This small piece joins a safety bumper's bar to a pivot screw. Six sit in each car, 72 a year.

- It is fixed to the flat back of a 40 mm square steel tube and stands out from it horizontally.
- The pivot is an upright shoulder screw, 10 mm in diameter, with an M8 thread 13 mm long that goes into this piece from above.
- Most of them carry an arm, whose eye is 38 mm across and 15 mm thick. It turns on the screw just above the piece, beside the tube, and must not rub on it. The others hold a spring's hook.
- The pull is up to 170 N from the spring, with a touch of 150 N on the bar.
- The flat on the tube's back is 32 mm high.
- Wet greenhouse air.

Forces of this size would hardly mark a thin plate, so the thread sets the thickness. The screw needs 13 mm, and 15 mm S235 plate takes it fully without a nut underneath. That also fits within the tube's 32 mm flat.

The pivot stands 24 mm out from the tube. The arm's eye has a radius of 19 mm, so it turns with 5 mm to spare.

The outline is a 36 mm wide tongue with a round end about the pivot, which leaves 14 mm of steel round the thread. Its straight end gives a 36 mm long weld on the tube. Laser cutting makes the outline. The thread's 6.8 mm hole is too narrow to cut cleanly through 15 mm plate, so it is drilled, then tapped M8. Plain steel welds easily to the bar, and both are painted as one.

CAD program (build123d, mm):

```python
"""Bumper lug."""

from build123d import *

SHOULDER = {10: (8, 13, 16, 7, 5), 16: (12, 18, 24, 10, 8)}  # ISO 7379: thread, its length, head, its height, key
PIVOT_D = 10
PIVOT_M = SHOULDER[PIVOT_D][0]
LINK_T = 15
LUG_W, LUG_REACH = 36, 24
CUT = Mode.SUBTRACT

with BuildPart() as lug:
    with BuildSketch():
        Circle(LUG_W / 2)
        Rectangle(LUG_W, LUG_REACH, align=(Align.CENTER, Align.MAX))
        Circle(PIVOT_M / 2, mode=CUT)
    extrude(amount=-LINK_T)

result = lug.part
```
